Sixteen magnets are glued by hand to a motor's rotor core in two rows of eight, and this part puts each one in its place. The steel core is 95 mm across and 80 long; midway it has a groove 94.3 across at the bottom and 2.15 wide. Each magnet is 39 long and spans 42° of the core, 5 mm high in the middle and just under 2 at its edges, which leaves gaps of 2.5 mm at the core's surface. The second row is turned 7.5° from the first. Glass tape, 33 mm wide, is later drawn tight round the middle of each row, and nothing may lift it. The rotor runs at 3,000 rpm and about 100 °C. Yearly need: 6,000.

Two 39 mm rows on an 80 mm core leave 2 mm between them, so the part is a ring 2 mm thick that both rows butt against. It has to pass over the 95 mm core and drop into the groove. With a 94.4 mm bore it stretches by 0.6 %, which glass-filled PBT stands, and it then stays put without glue.

From each face eight fingers, 10 mm long, reach into the gaps between magnets. They are 2.43 mm wide at the ring, 0.03 clear on each side, and taper by half a degree so that they leave the mould. The two sets are 7.5° apart, so the offset is moulded in and needs no jig.

The fingers are 1.8 mm high, below the magnets' edges, so the tape touches only magnets. The ring's 102 mm outside is below their 105 mm crowns, and the tape ends 3 mm short of it.

CAD program (FreeCAD, mm):

```python
"""Magnet cage. A ring between the two rows, with a finger in each gap between two magnets."""

from math import radians, tan
import FreeCAD as App
import Part
from FreeCAD import Vector

LINER_DRAFT = 0.5
ROTOR_CORE_D = 95
POLES = 8
MAGNET_SPAN = 42
ROW_OFFSET = 7.5
CAGE_D = (94.4, 102)
CAGE_T = 2
FINGER_L, FINGER_H, FINGER_PLAY = 10, 1.8, 0.03  # its fingers set the magnets' pitch and the rows' offset


def tube(inner, outer, z0, z1):
    base = Vector(0, 0, z0)
    return Part.makeCylinder(outer / 2, z1 - z0, base).cut(Part.makeCylinder(inner / 2, z1 - z0, base))


def plain_patch(x0, x1, half, z):
    return Part.makePolygon([
        Vector(x0, -half, z),
        Vector(x1, -half, z),
        Vector(x1, half, z),
        Vector(x0, half, z),
        Vector(x0, -half, z),
    ])


def drafted(x0, x1, half, z0, z1, angle):
    """Extrudes a patch from z0 to z1, narrowing as it goes."""
    inset = abs(z1 - z0) * tan(radians(angle))
    start = plain_patch(x0, x1, half, z0)
    end = plain_patch(x0 + inset, x1 - inset, half - inset, z1)
    return Part.makeLoft([start, end], True, True)


foot = ROTOR_CORE_D / 2 + FINGER_PLAY
half = foot * tan(radians(180 / POLES - MAGNET_SPAN / 2)) - FINGER_PLAY
cage = tube(*CAGE_D, -CAGE_T / 2, CAGE_T / 2)
fingers = []
for way, offset_angle in ((1, 0), (-1, ROW_OFFSET)):
    finger = drafted(foot, foot + FINGER_H, half, way * CAGE_T / 2, way * (CAGE_T / 2 + FINGER_L), LINER_DRAFT)
    for i in range(POLES):
        angle = 180 / POLES + offset_angle + i * 360 / POLES
        fingers.append(finger.rotated(Vector(0, 0, 0), Vector(0, 0, 1), angle))

result = cage.multiFuse(fingers).removeSplitter()
Part.show(result)
```
